A toy car's steering rack pushes each front wheel's knuckle through a short link.

- The rack end carries an upright pin whose upper part is a cross axle, 4.7 mm over the tips with 1.87 mm arms. The link must grip it, so that the turning happens in the rack.
- 8 mm away stands the knuckle's smooth round pin, 4.7 mm across, with a 5.3 mm split lip 7.3 mm up. The knuckle turns up to 35° each way, and the link must swing freely on this pin.
- Both pins are parallel and enter a layer 8 mm high.
- Push or pull along the link: 67 N if a wheel jams.
- It is fitted and removed by hand, many times.
- We need 100,000 a year.

One end grips and the other turns, so the two holes differ. The cross hole measures 4.62 mm in the middle of its depth and opens at 0.6° toward both faces, so the 4.7 mm axle is tightest at the centre. A 1 mm slit beside it lets the wall spring; ABS held stretched all round would be more likely to crack in time.

The round hole is 4.9 mm, 0.2 mm over the knuckle's pin, with 0.8 mm recesses in which the lip snaps and turns.

The body is 7.4 mm wide and 7.8 mm thick. Beside the round hole about 17 mm² of plastic remain, so a jammed wheel causes 67 / 17 = 3.9 MPa.

Two mould halves form everything, slit included, since all openings run the same way. The gate sits on the end beside the cross hole.

CAD program (OpenSCAD, mm):

```openscad
// Link.

$fn = 96;

PITCH = 8;
WIDE = 7.4;  // a beam across its holes
THICK = 7.8;  // and along them
HOLE = 4.9;  // pin hole of the system
RECESS = 6;  // takes a pin's collar or lip; 0.2 under the system's for a wall that fills
RECESS_DEPTH = 0.8;
RING = 7.2;  // round a hole
SKIN = 1.15;  // along a beam's side
WEB = 1.4;  // under its pockets
PIN_SLOT = 1;
CROSS = 4.66;  // the hole that grips the cross axle, before drawn_cross_hole takes 0.04 off its width and arms
CROSS_ARM = 1.83;
CROSS_CORNER = 0.5;
DRAFT = 0.6;

lean = tan(DRAFT);
eps = 0.01;

// A box between pairs of coordinates that shrinks from its first height to its second.
module drafted(x, y, z) {
    h = abs(z[1] - z[0]);
    size = [abs(x[1] - x[0]), abs(y[1] - y[0])];
    start = size + 2 * eps * lean * [1, 1];
    end = size - 2 * h * lean * [1, 1];
    translate([(x[0] + x[1]) / 2, (y[0] + y[1]) / 2, z[0]])
        mirror([0, 0, z[1] < z[0] ? 1 : 0])
            translate([0, 0, -eps])
                linear_extrude(height = h + eps, scale = [end[0] / start[0], end[1] / start[1]])
                    square(start, center = true);
}

// A round post through the middle plane, of radius r there, that leans in toward both ends.
module post(r, half, slope = lean) {
    tip = r - half * slope;
    rotate_extrude()
        polygon([[0, -half], [tip, -half], [r, 0], [tip, half], [0, half]]);
}

module pin_hole(height = THICK) {
    seat = height / 2 - RECESS_DEPTH;
    out = height / 2 + 0.1;
    bore = HOLE / 2 + seat * lean;
    floor_r = RECESS / 2 - RECESS_DEPTH * lean;
    rotate_extrude()
        polygon([
            [0, -out], [RECESS / 2, -out], [floor_r, -seat], [bore, -seat],
            [HOLE / 2, 0],
            [bore, seat], [floor_r, seat], [RECESS / 2, out], [0, out]
        ]);
}

// A cross hole for ABS, tightest in the middle, where its two cores meet.
module drawn_cross_hole(length = PITCH) {
    across = CROSS - 0.04;
    arm = CROSS_ARM - 0.04;
    near = arm / 2 + CROSS_CORNER;
    difference() {
        post(across / 2, length / 2, -lean);
        // the rounded corners between the arms
        for (a = [0, 90, 180, 270])
            rotate([0, 0, a])
                hull()
                    for (x = [near, across], y = [near, across])
                        translate([x, y, 0])
                            post(CROSS_CORNER, length / 2 + 1);
    }
}

// The waisted pockets between two holes that lie along X.
module pocket() {
    difference() {
        for (s = [-1, 1])
            drafted([-1.5, 1.5], [SKIN - WIDE / 2, WIDE / 2 - SKIN], [s * THICK / 2, s * WEB / 2]);
        for (s = [-1, 1])
            translate([s * PITCH / 2, 0, 0])
                post(RING / 2 + THICK / 2 * lean, THICK / 2 + 1);
    }
}

module link() {
    difference() {
        hull()
            for (x = [0, PITCH])
                translate([x, 0, 0])
                    post(WIDE / 2, THICK / 2);
        translate([PITCH / 2, 0, 0])
            pocket();
        translate([PITCH, 0, 0])
            pin_hole();
        drawn_cross_hole();
        for (s = [-1, 1])  // a slit lets the cross hole spring
            drafted([PITCH / 4, PITCH / 2], [-PIN_SLOT / 2, PIN_SLOT / 2], [s * THICK / 2, -s * eps]);
    }
}

link();
```
